Two of these layers, one on the other, insulate the top of an incubator's water tank. x is from the centreline, y back from the cabinet's face, in mm.

- Tank top: x = ±299.7, y = 2.7 to 539.9. Side insulation stands against both edges.
- Height to the deck above: 30.6 mm.
- A well with blower motor and sensor, 312 x 204 with R13 corners, is centred on (66, 310) and must stay open from above.
- Two pipes rise from 20 mm rings at (195, 60) and (250, 60) and bend toward the front.
- A 24 mm round mount for a float switch stands at (285, 480).
- The glass door's heater lead comes down just behind the cabinet's front, to x = -274 or 274, within y = 20.
- Allowed loss: 7 W, from 37 °C to a 20 °C room.
- Annual need: 6,000.

The layer has to cover as much of the tank as the fittings allow. It is cut by knife from 12 mm felt, 597 mm wide, and fits between the side insulation.

After the cut-outs 0.236 m² remain. Two plies at 0.04 W/mK lose 0.236 x 17 x 0.04 / 0.024 = 6.7 W. They are 24 mm high together and leave 6.6 mm under the deck.

The openings follow the fittings closely:
- The well gets 318 x 210 mm, 3 mm more on each side.
- Both pipes share one notch, x = 181 to 264 mm, open to the front because they bend that way. It lets the blanket drop over the finished pipes.
- The float's mount ends under 3 mm from the tank's edge. A closed hole would leave a strip too thin to hold, so this notch is open to the side.

The front edge starts at y = 24 mm, which leaves the door heater's lead its way down on either side.

The part in build123d (millimetres):

```python
"""Top blanket."""

from build123d import *

WIDTH = 660
SHEET = 1.2
ROOM_W = 541
ROOM_H = 681
ROOM_D = 508
ROOM_Z = 452.5
LINER = 1
FRONT_WALL = 1.5
PANEL = SHEET + FRONT_WALL
WATER = 27
PLY = 12
ROOM_BACK = PANEL + ROOM_D + LINER
TANK_X, TANK_H, TANK_BACK = ROOM_W / 2 + LINER + WATER, ROOM_H + 2 * (LINER + WATER + SHEET), ROOM_BACK + WATER + SHEET
TANK_Z1 = ROOM_Z + TANK_H / 2
WELL_AT, WELL_W, WELL_D = (66, 310), 312, 204
FLOAT_AT = (285, 480)
FILL = (250, 22, 863, 60, TANK_Z1)
VENT = (195, -8, 859, 60, TANK_Z1)
CUT = Mode.SUBTRACT


def level(z=0):
    return Plane.XY.offset(z)


def block(x0, x1, y0, y1, z0, z1, mode=Mode.ADD):
    with Locations((min(x0, x1), y0, z0)):
        Box(abs(x1 - x0), y1 - y0, z1 - z0, align=Align.MIN, mode=mode)


def slab(width, height, radius, z0, z1, draft=0):
    with BuildPart() as piece:
        with BuildSketch(level(z0)):
            RectangleRounded(width, height, radius)
        extrude(amount=z1 - z0, taper=draft)
    return piece.part


with BuildPart() as blanket:
    block(-TANK_X, TANK_X, 24, TANK_BACK, 0, PLY)
    with Locations(WELL_AT):
        add(slab(WELL_W + 6, WELL_D + 6, 16, 0, PLY), mode=CUT)
    block(VENT[0] - 14, FILL[0] + 14, 0, FILL[3] + 14, 0, PLY, CUT)
    block(FLOAT_AT[0] - 17, WIDTH / 2, FLOAT_AT[1] - 16, FLOAT_AT[1] + 16, 0, PLY, CUT)

result = blanket.part
```
